Water for two jet rotors arrives by one hose. A junction on the first rotor's axis passes it down to that rotor and across to the second. 30 junctions are needed a year.

Datum: the point where the upright, cross and hose axes meet.

- Upright tube, from below: cone seat 15 mm below the datum, M26 × 1.5 gland.
- Cross tube, horizontal: cone seat 6 mm from the datum. Its collar is 18 mm across.
- Hose, horizontal and square to the cross tube, on the left as one looks from the datum along that tube: 9/16 inch coned nipple, M26 × 1.5 gland, port 19 mm deep.
- All tubes have 5 mm bores and 60° cones, 8.5 mm at the seat's mouth.
- Room along the cross tube's line: a motor box 35 mm away on the cross tube's side, a post cap 48 mm away on the other.
- 280 MPa, pulsing. The hose tugs with 200 N. A leaking seat must show.

I mill the junction from a solid block, since a weld would be its weakest spot at 280 MPa. It is hardened stainless and measures 54 × 42 × 52 mm. Three straight 5 mm drillings meet at one point, so their crossings can be reached and polished from the ports.

The upright and hose ports are M26 × 1.5. The same size for the cross tube would come within 2 mm of the upright port, so that one is M20 × 1.5 and leaves 5 mm.

Its floor is also the nearest free surface to the upright drilling, 3.5 mm away. Taken as a tube of 5 mm bore and 12 mm outside, that wall sees √3 × 280 × 36/29.75 = 587 MPa, and the crossings see more. So the block is autofrettaged at 550 MPa and proof-tested at 420.

The water pushes a tube out with up to 280 × 56.7 mm² = 15.9 kN, if it gets as far as the seat's mouth. The glands' threads hold this. A 2 mm weep hole at each port's floor shows a leaking seat and keeps pressure off the thread.

The part in FreeCAD (millimetres):

```python
"""Inlet block. The datum lies at (0, 0, 372); the cross tube leaves toward -y, and the hose toward +x."""

from math import radians, tan
import FreeCAD as App
import Part
from FreeCAD import Vector

FINE = 1.5  # pitch of the three ports' threads


def taper(d0, d1):
    """The length of a 60 degree cone between two diameters."""
    return (d0 - d1) / 2 / tan(radians(30))


BLOCK_X = (-18, 36)
BLOCK_Y = (17, 25)
BLOCK_Z = 338
BLOCK_H = 52
CROSS_Z = 372
TUBE_BORE = 5
PORT_D = 26
CROSS_PORT_D = 20
PORT_DEPTH = 19
CONE = (8.5, 6.5)
X, Y, Z = Vector(1, 0, 0), Vector(0, 1, 0), Vector(0, 0, 1)


def facing(point, way):
    """A place whose z points that way."""
    across = Y if abs(way.x) > 0.9 else X
    return App.Placement(Vector(*point), App.Rotation(across, way.cross(across), way, "ZXY"))


def drill(shape, place, d, depth):
    tool = Part.makeCylinder(d / 2, depth, Vector(0, 0, -depth))
    return shape.cut(tool.transformed(place.toMatrix()))


TAP_SHORT = 2.5  # a port's thread ends so far from its floor


def pressure_port(shape, place, d, depth, reach, bore=TUBE_BORE, cone=CONE, pitch=FINE):
    """A thread, a cone seat in its floor, and the passage."""
    shape = drill(shape, place, d, depth - TAP_SHORT)
    shape = drill(shape, place, d - pitch, depth)
    length = taper(cone[0], bore)
    seat = Part.makeCone(bore / 2, cone[0] / 2, length, Vector(0, 0, -depth - length))
    shape = shape.cut(seat.transformed(place.toMatrix()))
    return drill(shape, place, bore, reach)


RISER_PORT, INLET_PORT = facing((0, 0, BLOCK_Z), Z * -1), facing((BLOCK_X[1], 0, CROSS_Z), X)


def cross_port(toward):
    return facing((0, toward * BLOCK_Y[1], CROSS_Z), Y * toward)


def pressure_block(toward, cross_d):
    """Each port has a weep hole at its floor."""
    (x0, x1), z0, z1, weep = BLOCK_X, BLOCK_Z, BLOCK_Z + BLOCK_H, PORT_DEPTH - TAP_SHORT / 2
    corners = [(x0, z0 + 4), (x0 + 4, z0), (x1 - 4, z0), (x1, z0 + 4), (x1, z1 - 4), (x1 - 4, z1), (x0 + 4, z1), (x0, z1 - 4)]
    points = [Vector(x, -toward * BLOCK_Y[0], z) for x, z in corners]
    block = Part.Face(Part.makePolygon(points + points[:1])).extrude(Y * (toward * sum(BLOCK_Y)))
    block = pressure_port(block, RISER_PORT, PORT_D, PORT_DEPTH, CROSS_Z - BLOCK_Z + TUBE_BORE / 2)
    block = pressure_port(block, cross_port(toward), cross_d, PORT_DEPTH, BLOCK_Y[1] + 4)
    block = drill(block, facing((0, -toward * BLOCK_Y[0], z0 + weep), Y * -toward), 2, 6)
    return drill(block, facing((0, toward * (BLOCK_Y[1] - weep), z1), Z), 2, z1 - CROSS_Z - cross_d / 2 + 1.5)


inlet = pressure_block(-1, CROSS_PORT_D)
inlet = pressure_port(inlet, INLET_PORT, PORT_D, PORT_DEPTH, BLOCK_X[1] + TUBE_BORE / 2)  # takes the hose's 9/16 inch nipple
inlet = drill(inlet, facing((BLOCK_X[1] + TAP_SHORT / 2 - PORT_DEPTH, 0, BLOCK_Z + BLOCK_H), Z), 2, 7)

result = inlet.removeSplitter()
Part.show(result)
```
